A closed plug may open only with a tool. This part is the bolt that sees to it, one per plug, 200,000 a year, outdoors.

With x from the plug's mouth and heights from its axis, you run lengthwise in the grip's channel, 12 mm wide at the front and centred at height 28.8, ending in a wall at x = 72. A 3.4 mm hole at height 27.6 continues to x = 89.4, for a 2.5 mm screwdriver that pushes you forward. Water must not get past that wall; an O-ring, 2.5 × 1.5 mm, is provided. A slot 5.8 mm wide, rounded about the hole's axis at the top and open below, runs through the channel's floor up to the wall, so that the ring can pass.

The front half's catch occupies x = 45 to 47.2 and ends 1.5 mm to one side of the centreline, on a spigot of radius 24.7; it rises to radius 27. You must block it sideways, and let it pass when pushed. Nothing of yours may go forward of x = 42.2. From there to x = 43.4 a weld seam arches over the channel and leaves you room only up to height 29. A spring, 3 mm across and 14 mm long as fitted, starts at x = 43.4 at height 28.8 and pushes you back with about 8 N.

The hook has to be stiff in a small section, so I mould the slide in glass-filled, flame-retardant polyamide.

At rest, its hook stands 0.4 mm beside the catch. The nose starts at x = 44.8, which leaves a stroke of 2.6 mm to the limit at 42.2. The hook's rear end then moves from 47.0 to 44.4, clearing the catch by 0.6 mm. Its rear corner is bevelled, so the catch can push it forward on closing.

The front is a fork with a 3.4 mm slot for the spring, and a 1.6 mm pip guides the coils from behind. A stem of 2.6 mm reaches to x = 85, which keeps its end 4.4 mm inside the hole, out of reach of fingers.

The O-ring sits on the stem against a shoulder 1.15 mm short of the wall, so it is squeezed 23 percent. A one-piece bush in the mould forms stem and shoulder without a seam there. Whether 8 N squeezes the ring fully is to be tested.

CAD program (FreeCAD, mm):

```python
"""Locking slide. Its hook stands beside the spigot's catch until a screwdriver pushes the stem forward"""

from math import radians, tan
import FreeCAD as App
import Part
from FreeCAD import Vector

DRAFT, PLAY = 0.6, 0.2
REAR = Vector(1, 0, 0)
GRIP_X = 42.2
SPIGOT_R = 24.7
SPIGOT_X = 47.2
LUG_R = 27
WELD_L = 1.2
SLIDE_Z, SLIDE_H, SLIDE_W, SLIDE_END, STROKE, CATCH_Y, PIP_D = 28.8, 3, 11.6, 72, 2.6, 1.5, 1.6
STEM_Z = 27.6
STEM_D = 2.6
STEM_END = 85
GLAND_D = 5.8
GLAND_L = 1.15
LATCH_OUTER = 3
LATCH_FITTED = 14


def rod(x0, x1, d, z):
    return Part.makeCylinder(d / 2, x1 - x0, Vector(x0, 0, z), REAR)


def channel(x0, x1, width, z):
    """A block across the axis, from z up to above the slide."""
    return Part.makeBox(x1 - x0, width, 31 - z, Vector(x0, -width / 2, z))


def slide_section(x, play):
    play -= (x - GRIP_X) * tan(radians(DRAFT))
    y, z = SLIDE_W / 2 + play, SLIDE_H / 2 + play
    corners = [(y, SLIDE_Z - z), (y, SLIDE_Z), (y - z, SLIDE_Z + z)]
    corners += [(-y, z) for y, z in reversed(corners)]
    return Part.makePolygon([Vector(x, y, z) for y, z in corners + corners[:1]])


nose_x, seat_x = GRIP_X + STROKE, GRIP_X + WELD_L + LATCH_FITTED
slide = Part.makeLoft([slide_section(x, 0) for x in (nose_x, SLIDE_END)], True)

# hook
corners = [
    (nose_x, CATCH_Y + 2 * PLAY),
    (SPIGOT_X - PLAY, CATCH_Y + 2 * PLAY),
    (SPIGOT_X - PLAY, 4.2),
    (SPIGOT_X - 1, 5.6),
    (nose_x, 5.6),
]
profile = Part.makePolygon([Vector(x, y, SPIGOT_R + PLAY) for x, y in corners + corners[:1]])
hook = Part.Face(profile).extrude(Vector(0, 0, 3))
slide = slide.fuse(hook)

slide = slide.cut(channel(nose_x, nose_x + WELD_L + PLAY, 2 * SLIDE_W, SLIDE_Z))  # passes under the weld's arch
slide = slide.cut(channel(nose_x, seat_x, LATCH_OUTER + 2 * PLAY, LUG_R))
pip = rod(seat_x - 8.5, seat_x, PIP_D, SLIDE_Z)  # guides the spring
slide = slide.cut(channel(SLIDE_END - GLAND_L, SLIDE_END, GLAND_D, LUG_R))
shoulder = rod(SLIDE_END - 3, SLIDE_END - GLAND_L, GLAND_D - 0.6, STEM_Z)  # the spring presses this shoulder's O-ring onto the channel's end
stem_l = STEM_END - SLIDE_END + GLAND_L
stem = Part.makeCone(
    STEM_D / 2,
    STEM_D / 2 - stem_l * tan(radians(DRAFT)),
    stem_l,
    Vector(SLIDE_END - GLAND_L, 0, STEM_Z),
    REAR,
)

result = slide.multiFuse([pip, shoulder, stem]).removeSplitter()
Part.show(result)
```
